The satellite receiver of a drone, with its compass, has to stand clear of the power leads on the deck below it. Two of these parts carry it.
- The deck is 2 mm thick, with 3.4 mm holes 50 mm apart. M3 × 8 screws come up through it.
- The receiver weighs 22 g and is 13 mm high. Its two ears are 2 mm thick and 9 mm wide, with 3.2 mm holes, and M3 × 8 screws come down through them.
- The receiver's underside must be at least 30 mm above the deck. A plastic roof lies 58 mm above the deck, and the receiver must not touch it.
- A hard landing gives 9 g in any direction.
- Nothing magnetic may be used.
- 400 are needed a year.

Aluminium 6061 does not disturb the compass, and a plain round post is quickest to turn from 6 mm bar. That diameter fits under the 9 mm ears.

The length is 36 mm. It lifts the receiver 6 mm more than asked and leaves 58 − 36 − 13 = 9 mm under the roof.

Both ends are tapped M3, 8 mm deep. The screws reach 6 mm in, after 2 mm of deck or ear, so they never bottom.

At 9 g the receiver pulls with 0.022 × 88 = 1.9 N, about 1 N on each post. The receiver's middle lies 43 mm up, which bends the drilled foot with 43 / 19.9 = 2.2 MPa, so strength does not decide the diameter. The end edges have a 0.3 mm chamfer.

CAD program (CadQuery, mm):

```python
"""Receiver mast."""

from math import radians, tan
import cadquery as cq

LEAD_IN = 0.3
PITCH = {2: 0.4, 2.5: 0.45, 3: 0.5, 4: 0.7}
STANDOFF_D = 6
MAST_L = 36
STANDOFF_THREAD = 8


def tapped_hole(d, thread, drilled):
    """From z = 0 down: the thread at its major diameter, and the tap drill's way beyond it."""
    core = (d - PITCH[d]) / 2
    return (
        cq.Workplane("XZ")
        .polyline([
            (0, 0),
            (0, -drilled - core * tan(radians(20))),
            (core, -drilled),
            (core, -thread),
            (d / 2, -thread),
            (d / 2, 0),
        ])
        .close()
        .revolve(360, (0, 0), (0, 1))
    )


hole = tapped_hole(3, STANDOFF_THREAD, STANDOFF_THREAD + 1.5)

result = (
    cq.Workplane("XY")
    .circle(STANDOFF_D / 2)
    .extrude(MAST_L)
    .edges("%CIRCLE")
    .chamfer(LEAD_IN)
    .cut(hole.translate((0, 0, MAST_L)))
    .cut(hole.rotate((0, 0, 0), (1, 0, 0), 180))
)
```
